I need a planet gear for a toy's two-stage reducer, one design for both stages. A kit takes twelve, which makes 1.2 million a year.

It meshes with a sun of 12 teeth and a ring of 42, module 0.4, pressure angle 25°, at an orbit of 5.4 mm. It turns on a fixed acetal pin, 2.0 mm across and 3 mm long, which has a 0.5 mm fillet where it meets its carrier plate. From that plate to the face opposite there are 3.25 mm in the fast stage and 3.3 in the slow one.

The slow stage loads each mesh with 5.2 N and the pin with 10.5 N. In the fast stage it spins on its pin at 6,500 rpm under less than a quarter of that. The suns are brass or acetal, the ring is acetal, and all of it is greased once for life.

The orbit settles the teeth: 2 × 5.4 / 0.4 - 12 = 15. At more than a million a year the gear has to drop from a mould finished. PA6 is tough at the tooth root and is a different plastic from the acetal that it runs on. A root carries about 5.2 / (3 × 0.4 × 0.3) = 14 MPa.

The gear is 3 mm wide, which leaves at least 0.25 mm of end play. Its bore is 2.2 mm, 0.1 mm a side on the pin.

The face toward the carrier has a well, 4.3 mm across and 0.6 deep. It clears the pin's fillet, which would otherwise lift the gear off its seat. It also keeps the gate's mark below the running face. The teeth are chamfered at the other end, which enters the ring first, and the bore has a lead-in at the well.

The part in CadQuery (millimetres):

```python
"""Planet."""

import math
import cadquery as cq

PLAY = 0.1  # a side, in running fits and registers
LEAD = 0.3  # lead-in chamfers
GATE_WELL, GATE_WELL_D = 0.6, 4.3  # keeps the mark of a gate under a running face
MODULE, PRESSURE_ANGLE, ADDENDUM, BACKLASH = 0.4, 25, 0.9, 0.08
PLANET_TEETH = 15
PLANET_W = 3
PLANET_PIN_D = 2


def polar(r, angle):
    return r * math.cos(math.radians(angle)), r * math.sin(math.radians(angle))


def gear_outline(teeth, addendum=ADDENDUM, dedendum=1.25, backlash=BACKLASH, module=MODULE):
    """Involute teeth, the first on +x."""
    r, alpha = module * teeth / 2, math.radians(PRESSURE_ANGLE)
    base, tip, root = r * math.cos(alpha), r + addendum * module, r - dedendum * module
    involute = lambda a: math.tan(a) - a
    thick = module * math.pi / 2 - backlash / 2
    half = lambda q: math.degrees(thick / (2 * r) + involute(alpha) - involute(math.acos(min(base / q, 1))))
    middle = (base + tip) / 2
    outline = cq.Workplane("XY").moveTo(*polar(root, -half(root)))
    for k in range(teeth):
        a = 360 * k / teeth
        if k > 0:
            outline = outline.lineTo(*polar(root, a - half(root)))
        outline = (
            outline.lineTo(*polar(base, a - half(base)))
            .threePointArc(polar(middle, a - half(middle)), polar(tip, a - half(tip)))
            .lineTo(*polar(tip, a + half(tip)))
            .threePointArc(polar(middle, a + half(middle)), polar(base, a + half(base)))
            .lineTo(*polar(root, a + half(root)))
        )
    return outline.close()


def tooth_lead(tip_d, z, side):
    """Chamfers the teeth's tips at the end face z, which looks up or down, so that they find their mates."""
    r = tip_d / 2
    return (
        cq.Workplane("XZ")
        .polyline([(r - LEAD, z), (r + PLAY, z), (r + PLAY, z - side * (LEAD + PLAY))])
        .close()
        .revolve(360, (0, 0, 0), (0, 1, 0))
    )


well_floor = PLANET_W - GATE_WELL
bore_d = PLANET_PIN_D + 2 * PLAY

result = (
    gear_outline(PLANET_TEETH)
    .extrude(PLANET_W)
    .cut(tooth_lead(MODULE * (PLANET_TEETH + 2 * ADDENDUM), 0, -1))
    .faces(">Z")
    .workplane(origin=(0, 0, 0))
    .cboreHole(bore_d, GATE_WELL_D, GATE_WELL)
    .edges(
        cq.selectors.BoxSelector(
            (-bore_d, -bore_d, well_floor - PLAY),
            (bore_d / 2 + PLAY, bore_d / 2 + PLAY, well_floor + PLAY),
            boundingbox=True,
        )
    )
    .chamfer(LEAD)
)
```
